Pan and tilt of a robot's camera head each turn through a worm, and need a wheel to match. z runs along the wheel's axis from the face that carries the drive.
- Worm: steel C45, module 1, single start, right-hand, pitch diameter 14, its axis 32.06 from the wheel's and at z = 23. Ratio 50:1.
- Shaft: a ground 20 seat with a key 6 wide and 16 long, 1.5 proud. The wheel is held between z = 10 and 28.
- A 2 mm steel pin, pressed in at radius 20.5 opposite the key, must stand out past z = 28 to pass a sensor.
- Room: 28 in radius.
- Torque from the motor: 4 N m running, 8 starting; slow, greased, with many reversals.
- 200 a year.

A steel worm slides on its wheel, so the wheel should be the softer, bedding partner: phosphor bronze. It is turned from bar and hobbed with 50 teeth at the worm's lead angle of about 4 degrees. Hobbing straight through is simpler than cutting a throat; running in beds one.

The teeth are 10 mm wide, from z = 18 to 28, centred on the worm. At 8 N m they carry 8 / 0.025 = 320 N, roughly 80 MPa at the root. Outside, the wheel is 52 across, within its room.

From z = 10 to 18 only a 34 mm nose remains, which fills the seat's length and lets the key bear over all of its own. On the key's side 8 N m makes about 50 MPa. The bore is 20.02, a close sliding fit, since play here would show in the picture.

The sensor's pin sits in a 1.98 hole through the rim, 2.3 mm inside the tooth roots.

The part in CadQuery (millimetres):

```python
"""Worm wheel. Hobbed straight through, then run in and greased with its worm, which beds a throat into it"""

import math
import cadquery as cq


def polar(r, angle):
    return r * math.cos(math.radians(angle)), r * math.sin(math.radians(angle))


LEAD_IN = 0.5
HEAD_KEY = (6, 16, 2.5, 4)
PIN_PRESS = 0.02
SHAFT_D = 20
MODULE = 1
WHEEL_TEETH = 50
WORM_D = 14
BACKLASH = 0.04
HELIX = math.degrees(math.asin(MODULE / WORM_D))
GEAR_R = MODULE * WHEEL_TEETH / 2 / math.cos(math.radians(HELIX))
GEAR_SHOULDER, GEAR_SHIM = 9, 1
GEAR_Z, GEAR_NOSE = (GEAR_SHOULDER + GEAR_SHIM, 18, 28), 34
VANE_R, VANE = 20.5, (2, 14)


def keyway_reach(key, d):
    return d / 2 - key[2] + key[3] + 0.3


PRESSURE = math.radians(20)
GEAR_R_IN = SHAFT_D / 2 + 0.01  # a close sliding fit on the k5 seats of spindle and tilt shaft
GEAR_BORE = [(0, GEAR_Z[0]), (GEAR_R_IN + LEAD_IN, GEAR_Z[0]), (GEAR_R_IN, GEAR_Z[0] + LEAD_IN), (GEAR_R_IN, GEAR_Z[2] - LEAD_IN), (GEAR_R_IN + LEAD_IN, GEAR_Z[2]), (0, GEAR_Z[2])]


def gear_outline(plane):
    """Involute teeth, with a gap toward the worm."""
    base, root = GEAR_R * math.cos(PRESSURE), GEAR_R - 1.25 * MODULE
    involute = lambda angle: math.tan(angle) - angle
    half = lambda r: math.degrees(math.pi / 2 / WHEEL_TEETH - BACKLASH / 2 / GEAR_R + involute(PRESSURE) - involute(math.acos(base / r)))
    radii, step = (root, GEAR_R, GEAR_R + MODULE), 360 / WHEEL_TEETH
    gear = plane.moveTo(*polar(root, 90 + step / 2 - half(root)))
    for k in range(WHEEL_TEETH):
        middle = 90 + (k + 0.5) * step
        rise, fall = ([polar(r, middle + s * half(r)) for r in radii] for s in (-1, 1))
        gear = (
            gear.threePointArc(rise[1], rise[2])
            .lineTo(*fall[2])
            .threePointArc(fall[1], fall[0])
        )
        if k < WHEEL_TEETH - 1:
            gear = gear.lineTo(*polar(root, middle + step - half(root)))
    return gear.close()


face = GEAR_Z[2] - GEAR_Z[1]
twist = math.degrees(face * math.tan(math.radians(HELIX)) / GEAR_R)
teeth = (
    gear_outline(cq.Workplane("XY", origin=(0, 0, GEAR_Z[1])))
    .twistExtrude(face, twist)
    .rotate((0, 0, 0), (0, 0, 1), -twist / 2)
)
nose = cq.Workplane("XY", origin=(0, 0, GEAR_Z[0])).circle(GEAR_NOSE / 2).extrude(GEAR_Z[1] - GEAR_Z[0])
bore = cq.Workplane("XZ").polyline(GEAR_BORE).close().revolve(360, (0, 0, 0), (0, 1, 0))
reach = keyway_reach(HEAD_KEY, SHAFT_D)
keyway = cq.Workplane("XY").center(reach / 2, 0).rect(reach, HEAD_KEY[0]).extrude(GEAR_Z[2])
vane_hole = cq.Workplane("XY").center(-VANE_R, 0).circle((VANE[0] - PIN_PRESS) / 2).extrude(GEAR_Z[2] + 1)

result = teeth.union(nose).cut(bore).cut(keyway).cut(vane_hole)
```
